This is the middle of a tonearm: it joins the front tube to the rear stub, and the arm rocks on it. Datum: the tube's axis, at the pivot.

- Front: 9 mm tube, its end 11 mm ahead of the pivot.
- Rear: stub with a 6.03 mm shank, 8 mm long, shouldered 14 mm behind the pivot.
- Top: hardened seat, 6 x 6 x 20.7 mm, lying across the arm with its underside 3 mm above the axis. Two M2 x 10 screws pass down through it, 4 mm each side of centre.
- Signal wires, a 1.2 mm bundle, come out of the tube and must drop straight down at the pivot.

The surrounding housing has its floor 8 mm below the axis, reaching 12 mm ahead and behind, and is 23 mm wide. The arm rocks 4.5 degrees nose up about a line 4.5 mm above the axis. A knock puts 26 N sideways on the seat. 6,000 a year.

The housing's floor sets the diameter. A 14 mm round leaves 1.0 mm beneath it, and 4.5 degrees of tilt, about a line 11.5 mm above its underside, uses 12 x tan 4.5° + 11.5 x (1 / cos 4.5° - 1) = 0.98 mm of that. At 15 mm it would touch at half the tilt. But the 0.02 mm left at 14 mm is less than block and housing can be held to, so some arms would touch before 4.5 degrees. The round must come down to 13.5 mm: that leaves 1.25 - 0.98 = 0.27 mm at full tilt, and still 2.2 mm of wall round the tube.

It is turned from 6061 aluminium, light and easily tapped, and anodised. The tube slides 14 mm deep into a 9.1 mm bore, which leaves a thin film for glue. The stub presses into a 6 mm bore, 9 mm deep, so that its shoulder seats before its end does.

A slot 6.1 mm wide across the top keys the seat square to the arm. The sideways knock acts along the slot, so the two M2 screws hold it, at 13 N each. Their threads pass 1 mm clear of the 4 mm wire bore in the middle. From that bore a 3 mm hole drops straight down at the pivot, countersunk to 4.6 mm so that no sharp edge rubs the wires as the arm rocks.

The part in OpenSCAD (millimetres):

```openscad
// Pivot block. The origin lies on the tube's axis at the pivot; Z points forward along the tube and Y points up.

$fn = 96;
eps = 0.01;

HOUSE_Z = 27;
SEAM = 18;
SEAT_W = 6;
SEAT_VEE = 1.5;
SEAT_SCREWS = [[-4, 0], [4, 0]];
KNIFE_Z = HOUSE_Z + SEAM;
TUBE_D = 9;
TUBE_Z = 40.5;
TUBE_START = 11;
BLOCK_D = 14;
BLOCK_FRONT = 25;
BLOCK_REAR = -14;
SEAT_Y = KNIFE_Z - SEAT_VEE - TUBE_Z;
WIRE_END = -2;
STUB_SHANK = 6;
STUB_SEAT = 8;

// Revolves a profile of [diameter, z] points.
module spin(points) {
    rotate_extrude()
        polygon([for (p = points) [p[0] / 2, p[1]]]);
}

module block_blank() {
    a = BLOCK_REAR;
    b = BLOCK_FRONT;
    d = BLOCK_D;
    spin([
        [STUB_SHANK, a], [d - 1, a], [d, a + 0.5], [d, b - 0.8], [d - 1.6, b],
        [TUBE_D + 0.1, b], [TUBE_D + 0.1, TUBE_START], [4, TUBE_START],
        [4, WIRE_END], [0, WIRE_END], [0, a + STUB_SEAT + 1], [STUB_SHANK, a + STUB_SEAT + 1]
    ]);
}

module seat() {
    translate([0, SEAT_Y + SEAT_W / 2, 0])
        cube([BLOCK_D, SEAT_W, SEAT_W + 0.1], center = true);
}

module screws(d, depth) {
    for (p = SEAT_SCREWS)
        translate([p[0], SEAT_Y, p[1]])
            rotate([90, 0, 0])
                translate([0, 0, -eps])
                    cylinder(h = depth + eps, d = d);
}

// Countersunk 90 degree hole that runs up from z = 0.
module csk_hole(d, csk_d, depth) {
    translate([0, 0, -eps]) {
        cylinder(h = depth + eps, d = d);
        cylinder(h = csk_d / 2 + eps, r1 = csk_d / 2 + eps, r2 = 0);
    }
}

module block() {
    difference() {
        block_blank();
        seat();  // keys the knife seat
        screws(2, 4.8);
        screws(1.6, 6);
        translate([0, -BLOCK_D / 2, 0])
            rotate([-90, 0, 0])
                csk_hole(3, 4.6, BLOCK_D / 2);  // the wires drop straight down through it
    }
}

block();
```
